Each of our six screw-driven axes needs a link between ball nut and moving table, so 60 a year. Take the nut flange's seat on the screw axis as datum, x pointing away from the flange, z up.

The nut's body is 13 mm in diameter; its flange takes two M3 screws at y ±10. The table's underside is at z 4 and has a groove for the top of the nut. From it come two M3 screws at x 8.5, y ±14.5, and two 3 mm spring pins, 10 long and half in each piece, at x 3, y ±14.5.

The part runs in a channel 37 mm wide whose floor is at z −10. It also strikes the end stops, pins 6 mm across and 4 high on that floor at y 15, which are placed for striking faces at x 0 and 12. Peak thrust is 780 N either way.

A small 6061 block, 12 × 36 × 13 mm, does it, and at 60 a year it can be milled in rows from one bar.

The table is only 4 mm above the axis and the nut's radius is 6.5, so the bore breaks out at the top. The nut rises through that opening into the table's groove. Below the bore 2.5 mm of metal remains.

The pins take the thrust and the screws only clamp. Each pin sees 390 N on about 4.6 mm of hole: 390 / (3 × 4.6) = 28 MPa. Both must bear, so their holes are reamed together with the table's. They run right through, so a pin can be driven on into the bracket to free the table.

The underside clears the floor by 1 mm and overlaps the stop pins by 3 mm, so the end faces serve as stops without extra pieces.

CAD program (build123d, mm):

```python
"""Nut bracket."""

from collections import namedtuple
from functools import cache
from build123d import *

def both(half):
    """From -half to +half."""
    return (-half, half)


def grid(us, vs):
    return [(u, v) for u in us for v in vs]


Metric = namedtuple("Metric", "pitch clear head sink key")
METRIC = {2: Metric(0.4, 2.4, 3.8, 4.3, 1.5), 2.5: Metric(0.45, 2.9, 4.5, 5, 2), 3: Metric(0.5, 3.4, 5.5, 6, 2.5),
          4: Metric(0.7, 4.5, 7, 7.5, 3), 6: Metric(1, 6.6, 10, 11, 5), 8: Metric(1.25, 9, 13, 14, 6)}
Screws = namedtuple("Screws", "size length side seat joint points kind", defaults=["Screw"])
LEAD_IN = 0.4
PIN_D = 3
NUT_D = 13
NUT_FLANGE = (26, 15, 4)
HANGER_LENGTH, HANGER_WIDTH, HANGER_Z = 12, 36, (-9, 4)
NUT_SCREWS = Screws(3, 10, "-x", -NUT_FLANGE[2], 0, grid(both(10), [0]))
HANGER_SCREWS = Screws(3, 8, "+z", HANGER_Z[1] + 2.7, HANGER_Z[1], grid([8.5], both(14.5)))
HANGER_PINS = grid([3], both(14.5))
HERE = Location()
SIDES = {"+x": (1, 0, 0), "-x": (-1, 0, 0), "+y": (0, 1, 0), "-y": (0, -1, 0), "+z": (0, 0, 1), "-z": (0, 0, -1)}
HANGING = (Align.CENTER, Align.CENTER, Align.MAX)
CUT = Mode.SUBTRACT


def spots(side, level, points, at=HERE):
    """Places on the face that looks toward side; points are the other two coordinates in the order x, y, z."""
    axis = "xyz".index(side[1])
    across = (0, 1, 0) if axis == 0 else (1, 0, 0)
    return [at * Plane((*point[:axis], level, *point[axis:]), x_dir=across, z_dir=SIDES[side]).location for point in points]


def spot(side, level, point=(0, 0), at=HERE):
    return spots(side, level, [point], at)[0]


def block(x, y, z, mode=Mode.ADD):
    """A box between three spans."""
    with Locations([tuple(sum(span) / 2 for span in (x, y, z))]):
        Box(*(abs(span[1] - span[0]) for span in (x, y, z)), mode=mode)


def drill(places, d, depth):
    with Locations(places):
        Cylinder(d / 2, depth, align=HANGING, mode=CUT)


def seat(places, d, depth):
    """A fitted bore with a lead-in."""
    drill(places, d, depth)
    with Locations(places):
        Cone(d / 2, d / 2 + LEAD_IN, LEAD_IN, align=HANGING, mode=CUT)


def thread(places, size, depth):
    """A blind tapped hole, drilled three pitches deeper."""
    drill(places, size, depth)
    drill(places, size - METRIC[size].pitch, depth + 3 * METRIC[size].pitch)


def tap(screws, at=HERE, through=0):
    """The tapped holes of a set of screws: blind, or through a wall of that thickness."""
    places = spots(screws.side, screws.joint, screws.points, at)
    if through:
        drill(places, screws.size, through)
    else:
        thread(places, screws.size, screws.length - abs(screws.seat - screws.joint) + 2 * METRIC[screws.size].pitch)


@cache
def make_nut_bracket():
    with BuildPart() as part:
        block((0, HANGER_LENGTH), both(HANGER_WIDTH / 2), HANGER_Z)
        seat([spot("-x", 0)], NUT_D, HANGER_LENGTH)
        tap(NUT_SCREWS, through=HANGER_LENGTH)
        tap(HANGER_SCREWS)
        seat(spots("+z", HANGER_Z[1], HANGER_PINS), PIN_D, HANGER_Z[1] - HANGER_Z[0])  # driven right in, the pins free the table
    return part.part


result = make_nut_bracket()
```
